This plate carries all units of a laboratory robot of up to 9 kg, and people must see the mechanism below it; five are needed a year. From its centre, x across and y along, motors 36 mm wide pass through at (0, ±250) and a 36 mm bearing spigot at (0, 0), each ringed by four M8 bolts on a 60 mm circle, on the axes; the spigot is 17.5 mm long and must enter a ring below by 5 mm. M3 screws hold castors (45 × 25 at (±221, 0)), driver boards (37 × 57 at (−30, −104) and (−50, 64); 57 × 37 at (−127, −3)), a power board (54 × 34 at (18, 70)), a battery tray (83 × 92 at (0, 154)), a stop button at (58, 55) and (74, 55), and a controller, whose corner reaches (103, −64), at (52.5, 24), (100.8, 22.8), (52.5, −58.5) and (85.6, −28).

People must see through it, so I choose cast acrylic, which a laser cuts cleanly without tooling. At 12 mm thick it leaves 5.5 mm of the spigot for the ring. Cast sheet sold as 12 mm can be 1.6 mm thicker, which would leave only 3.9 mm of the 5 mm needed, so the sheet is measured before cutting and none over 12.5 mm is used.

The mounting points lie on a cross, so the plate is one: a 100 mm spine with round ends and 70 mm arms, 600 × 500 mm overall. If all 88 N hung midway between the steering units, the moment would be 11,000 N mm. On the spine's 100 × 12 mm, less two screw holes, that is 5 MPa.

Radii of 150 mm join spine and arms. They avoid sharp inner corners, where acrylic starts to crack, and they carry the controller: at y = −64 the deck is 111 mm wide on that side, and the board needs 103.

The motors get 37 mm holes and the spigot 36.5 mm. The 3.4 mm screw holes are too fine for our beam and are drilled. The outermost castor screws keep 4.8 mm of material to the edge.

The model, in FreeCAD:

```python
"""Deck."""

import FreeCAD as App
import Part
from FreeCAD import Vector

half_base = 250
castor_x = 221
deck_t = 12
deck_span = 500
spine_w = 100
arm_w = 70
arm_corner_r = 10
waist_r = 150
gearhead_hole = 37
housing_hole = 36.5
bolt_circle = 60
bolt_hole, close_bolt_hole = 9, 8.5
m3_hole = 3.4
castor_holes = (45, 25)
driver_holes = (57, 37)
driver_places = ((-30, -104, 90), (-50, 64, -90), (-127, -3, 0))  # front, rear, rotor
power_holes = (54, 34)
power_place = (18, 70, 0)
mega_place = (50, 38, -90)
mega_holes = ((13.97, 2.54), (15.24, 50.8), (96.52, 2.54), (66.04, 35.56))
stop_place = (66, 85, 0)
stop_screws = ((-8, -30), (8, -30))
pack_y = 154
tray_holes = (83, 92)
Z = Vector(0, 0, 1)


def corners(dx, dy):
    return [(sx * dx / 2, sy * dy / 2) for sx, sy in ((-1, -1), (1, -1), (1, 1), (-1, 1))]


def spot(place, z=0):
    """The placement of an (x, y, angle) at the height z."""
    return App.Placement(Vector(place[0], place[1], z), App.Rotation(Z, place[2]))


def line(x1, y1, x2, y2):
    return Part.makeLine(Vector(x1, y1, 0), Vector(x2, y2, 0))


def arc(x, y, radius, start, end):
    return Part.makeCircle(radius, Vector(x, y, 0), Z, start, end)


def drill(points, diameter):
    """Cylinders through the deck at the (x, y) points."""
    return [Part.makeCylinder(diameter / 2, deck_t, Vector(x, y, 0)) for x, y in points]


unit_centres = [(0, -half_base), (0, half_base)]
castor_screws = [(side * castor_x + x, y) for side in (-1, 1) for x, y in corners(*castor_holes)]
board_patterns = [*((place, corners(*driver_holes)) for place in driver_places), (power_place, corners(*power_holes)), (mega_place, mega_holes)]
board_screws = [tuple(spot(place).multVec(Vector(*hole, 0)))[:2] for place, holes in board_patterns for hole in holes]
mount_screws = [*((x, pack_y + y) for x, y in corners(*tray_holes)), *((stop_place[0] + x, stop_place[1] + y) for x, y in stop_screws)]
bolt_r = bolt_circle / 2
bolts = [(bolt_r, 0), (0, bolt_r), (-bolt_r, 0), (0, -bolt_r)]

# right side and rear end of the outline; half a turn gives the rest
side_x, end_x, arm_y = spine_w / 2, deck_span / 2, arm_w / 2
waist_x, waist_y = side_x + waist_r, arm_y + waist_r
corner_x, corner_y = end_x - arm_corner_r, arm_y - arm_corner_r
half_plan = [
    line(side_x, -half_base, side_x, -waist_y),
    arc(waist_x, -waist_y, waist_r, 90, 180),
    line(waist_x, -arm_y, corner_x, -arm_y),
    arc(corner_x, -corner_y, arm_corner_r, 270, 360),
    line(end_x, -corner_y, end_x, corner_y),
    arc(corner_x, corner_y, arm_corner_r, 0, 90),
    line(corner_x, arm_y, waist_x, arm_y),
    arc(waist_x, waist_y, waist_r, 180, 270),
    line(side_x, waist_y, side_x, half_base),
    arc(0, half_base, side_x, 0, 180),
]
plan = Part.Wire(half_plan + [edge.rotated(Vector(0, 0, 0), Z, 180) for edge in half_plan])
deck = Part.Face(plan).extrude(Vector(0, 0, deck_t))

holes = drill([(0, 0)], housing_hole)
holes += drill(unit_centres, gearhead_hole)
holes += drill(bolts, bolt_hole)
holes += drill([(cx + x, cy + y) for cx, cy in unit_centres for x, y in bolts], close_bolt_hole)
holes += drill(castor_screws + board_screws + mount_screws, m3_hole)

result = deck.cut(holes)
Part.show(result)
```
